A toy rover's solar wing has a folding tip panel, and that panel is the task. It is a mock-up and carries no cells.

Its hinge axis is y; x points away from the wing that carries it, z up.

- Two clips on the carrying wing take a 2.5 mm pin. They are 6.2 mm wide, centred at y 16 and y 37.5, and their jaws reach 2.35 mm either side of the axis.
- In front of each clip a ledge at x 5.8 to 7, top at z −1.2, bears the open panel.
- The carrying wing's edge lies at x −3, from y 0 to y 50. The panel should continue it visually.
- It folds through 180° by hand and keeps its pose by the clips' friction.
- If someone presses on the tip, it should come out of its clips whole and snap back in.
- Clear blue, with no sharp corners. 100,000 a year.

The panel is a single moulding in translucent blue ABS, with its pins moulded on, so the hinge needs no loose pieces.

Its plate starts at x 3, clear of the jaws, and reaches x 28. The inner edge is 51 mm long to match the wing beside it, and the outer edge 34 mm. A rim 2 mm deep surrounds a 1.2 mm skin. The top is level with the hinge axis, so the skin's underside meets the ledges at z −1.2. Corners have a 2.5 mm radius and the edges are rounded.

Each pin spans two ears, 2.2 mm thick and 5 mm across, with 0.2 mm free on either side of the clip. Gussets reach from the ears under the skin.

A push on the tip turns the panel about its ledges, 7 mm from the pins, and pries them out. I expect that at 2 to 3 N and would confirm it by test.

CAD program (FreeCAD, mm):

```python
"""Left outer wing."""

import math

import FreeCAD as App
import Part
from FreeCAD import Vector

PIN_D = 2.5
EAR_GUSSET, EAR_EDGE = (0.8, 6), 0.5  # the depth and length of the rib under each ear
WING_T, WING_ROOT, WING_R, WING_RIM = 2, 3, 2.5, 1.6
WING_SKIN = 1.2  # inside the rim
OUTER_OUTLINE = [(WING_ROOT, 0), (28, 0), (28, 34), (WING_ROOT, 51)]
OUTER_HINGE = ([(10.5, 21.5), (32, 43)], 2.2, 2.5)


def outline(points, r, z):
    """A polygon with its corners rounded."""
    points = [Vector(x, y, z) for x, y in points]
    arcs = []
    for before, corner, after in zip(points[-1:] + points[:-1], points, points[1:] + points[:1]):
        u = (before - corner).normalize()
        v = (after - corner).normalize()
        half = u.getAngle(v) / 2
        reach = r / math.tan(half)
        middle = corner + (u + v).normalize() * (r / math.sin(half) - r)
        arcs.append((corner + u * reach, middle, corner + v * reach))
    edges = []
    for arc, following in zip(arcs, arcs[1:] + arcs[:1]):
        edges.append(Part.Arc(*arc).toShape())
        edges.append(Part.LineSegment(arc[2], following[0]).toShape())
    return Part.Face(Part.Wire(edges))


def rod(d, start, end):
    start, end = Vector(*start), Vector(*end)
    return Part.makeCylinder(d / 2, (end - start).Length, start, end - start)


def disc(d, y, width, edge):
    """A cylinder with both edges rounded."""
    solid = Part.makeCylinder(d / 2, width, Vector(0, y, 0), Vector(0, 1, 0))
    return solid.makeFillet(edge, [e for e in solid.Edges if isinstance(e.Curve, Part.Circle)])


def wing(corners, hinge, drop):
    """A rimmed plate whose top lies by drop under the hinge line, with pins between round ears."""
    knuckles, ear, ear_r = hinge
    top, bottom = -drop, -drop - WING_T

    plan = outline(corners, WING_R, bottom)
    plate = plan.extrude(Vector(0, 0, WING_T))
    plate = plate.makeFillet(0.7, [e for e in plate.Edges if e.BoundBox.ZLength < 0.1])
    pocket = plan.makeOffset2D(-WING_RIM).extrude(Vector(0, 0, WING_T - WING_SKIN))
    plate = plate.cut(pocket)

    deep, long = EAR_GUSSET
    cheek = [
        (0, bottom + 0.05),
        (WING_ROOT, bottom - deep),
        (WING_ROOT + long, top - WING_SKIN + 0.1),
        (WING_ROOT + long, top - 0.05),
        (0, top - 0.05),
    ]
    parts = []
    for y in sorted({round(y, 2) for start, end in knuckles for y in (start, end - ear)}):
        parts.append(disc(2 * ear_r, y, ear, EAR_EDGE))
        profile = Part.makePolygon([Vector(x, y + 0.05, z) for x, z in cheek + cheek[:1]])
        parts.append(Part.Face(profile).extrude(Vector(0, ear - 0.1, 0)))
    for start, end in knuckles:
        parts.append(rod(PIN_D, (0, start + ear / 2, 0), (0, end - ear / 2, 0)))
    return plate.multiFuse(parts).removeSplitter()


result = wing(OUTER_OUTLINE, OUTER_HINGE, 0)
Part.show(result)
```
